Job: the fixed toothed member along which a robot's carriage drives itself.

Datum is the middle of its length, on the pitch line, at the seat's surface.
- Pinion: module 3, 40 teeth, 20°, axis 60 mm from the pitch line, face from 2 to 32 mm above the seat. Its axis travels from -1,498 to +1,542 mm, overrun included.
- Seat: ground steel, 3,170 mm long, from 41 mm behind the pitch line to 9 mm in front. It has sixteen M8 threads at 200 mm pitch and three 8 mm pins at 0 and ±1,400 mm, all 16 mm behind the pitch line.
- Tooth force: 1.0 kN continuous, 3.0 kN peak, both ways.
- Backlash is set at the pinion. Indoors, greased, some dust.

Yearly need: 60.

The pinion must never run off the end, so I need at least 1,542 mm of teeth on the long side. 336 teeth at 9.425 mm pitch make 3,167 mm, which leaves 41 mm beyond one end of travel and 86 mm beyond the other and still fits the seat.

The bar is 30 x 30 mm C45, with teeth cut by a gear supplier. It shares 28 mm of face with the pinion. At the peak, the root stress is 3,000/(28 x 3 x 0.48) = 74 MPa, low enough for C45 without hardening.

Sixteen 9 mm holes pass M8 screws from above. They lie behind the teeth, so the heads stay clear of the pinion's tips. Three holes slip over the seat's pins, which fix the line of the rack. The middle one is round, 8.02 mm; the outer two are slots along the rack, 8.02 mm wide and 10 mm long. With three round holes the rack couldn't be relied on to go on: the play would be only 0.02 mm, while holes 1,400 mm apart in two separately machined pieces easily differ by 0.1 mm, and each degree between the pieces adds 0.016 mm. The slots leave 1 mm each way. Across the rack the play stays at 0.02 mm, but there the long bar bends by 0.1 mm between its outer pins under less than 5 N, so a hand brings it onto them. If the screws' friction gives way, the middle pin takes the drive force alone, at 3,000/50.3 = 60 MPa in shear, which it bears easily.

The model, in CadQuery:

```python
"""Rack."""

import math
import cadquery as cq

CLEAR = {8: 9}
SLIP = 0.02
PIN_SLOT = 10  # length of the outer pins' slots
MODULE = 3
RACK_PITCH, RACK_TEETH, RACK_BAR, RACK_HOLE_Y = math.pi * MODULE, 336, 30, -16
RACK_LONG = RACK_TEETH * RACK_PITCH


def row(count, pitch, middle=0):
    return [middle + (k - (count - 1) / 2) * pitch for k in range(count)]


slope, deep = math.tan(math.radians(20)), 1.25 * MODULE
mouth, root = RACK_PITCH / 4 + MODULE * slope, RACK_PITCH / 4 - deep * slope
teeth = [c for x in row(RACK_TEETH, RACK_PITCH) for c in ((x - mouth, MODULE), (x - root, -deep), (x + root, -deep), (x + mouth, MODULE))]
end, back = RACK_LONG / 2, MODULE - RACK_BAR

result = (
    cq.Workplane("XY")
    .polyline([(end, MODULE), (end, back), (-end, back), (-end, MODULE), *teeth])
    .close()
    .extrude(RACK_BAR)
    .faces(">Z")
    .workplane(origin=(0, RACK_HOLE_Y, RACK_BAR))
    .rarray(200, 1, 16, 1)
    .hole(CLEAR[8])
    .pushPoints([(0, 0)])
    .hole(8 + SLIP)  # the middle pin fixes the rack lengthwise
    .pushPoints([(-1400, 0), (1400, 0)])  # the outer pins may differ in their spacing
    .slot2D(PIN_SLOT, 8 + SLIP)
    .cutThruAll()
)
```
